On each side of our underwater vehicle, low at the bow, we want a rail for trimming weights. The weights hook on, slide to any place and are locked by an M6 screw that presses on the rail. Up to ten go on one rail, 1.3 kg together, and a snatch triples their weight.

The rail sits between two plastic blocks whose facing sides are 154 mm apart. Each block has a round socket, 12.2 mm across and 7 mm deep. Two plastic collars of 12.2 mm bore also slide on it, each locked by an M4 screw that presses on the rail. It stays in sea water for weeks. Every gram here has to be floated by foam. Sixty a year.

The sockets settle the outside: 12 mm across, and 167 mm long in the 168 mm between their floors, so the blocks never pinch it.

The load is small. Ten weights at three times gravity make 38 N, and at mid-span that bends the rail with about 38 × 160 / 4 = 1,520 N mm. A tube with a 1 mm wall has 88 mm³ of section modulus and sees 17 MPa. A solid rod would weigh about 150 g instead of 46 g, and bending doesn't need it.

The locking screws press harder than the weights pull. Under a screw's tip the 1 mm wall, with a yield of 205 MPa, starts to dent at about 2π × 205 × 1² / 4 = 320 N, and an M6 screw at 3 N m pushes with 2,500 N. So the weights' screws are tightened to 0.3 N m only, which gives 0.3 / (0.2 × 0.006) = 250 N. At a friction of 0.1 that holds 25 N, and one weight in a snatch pulls with 4 N. The collars' M4 screws get 0.2 N m only, which gives 0.2 / (0.2 × 0.004) = 250 N too. Both torques must stand in the vehicle's instructions, because a usual pull on the key dents the rail.

Screws pressing and weights sliding would scrape through anodising, so I choose bright 316 tube. It is sawn to length and passivated. It needs no holes or threads, because the blocks trap it.

The model, in CadQuery:

```python
"""Ballast rod."""

import cadquery as cq

BALLAST_Y = (-265, -99)
BALLAST_D = 12
BALLAST_BLOCK_T = 12
BALLAST_SOCKET, BALLAST_WALL = 7, 1  # depth of the rod's seat in each block, and its wall
BALLAST_LENGTH = BALLAST_Y[1] - BALLAST_Y[0] - BALLAST_BLOCK_T + 2 * BALLAST_SOCKET - 1
bore = BALLAST_D - 2 * BALLAST_WALL
outside = BALLAST_D

result = cq.Workplane("XY").circle(outside / 2).circle(bore / 2).extrude(BALLAST_LENGTH)
```
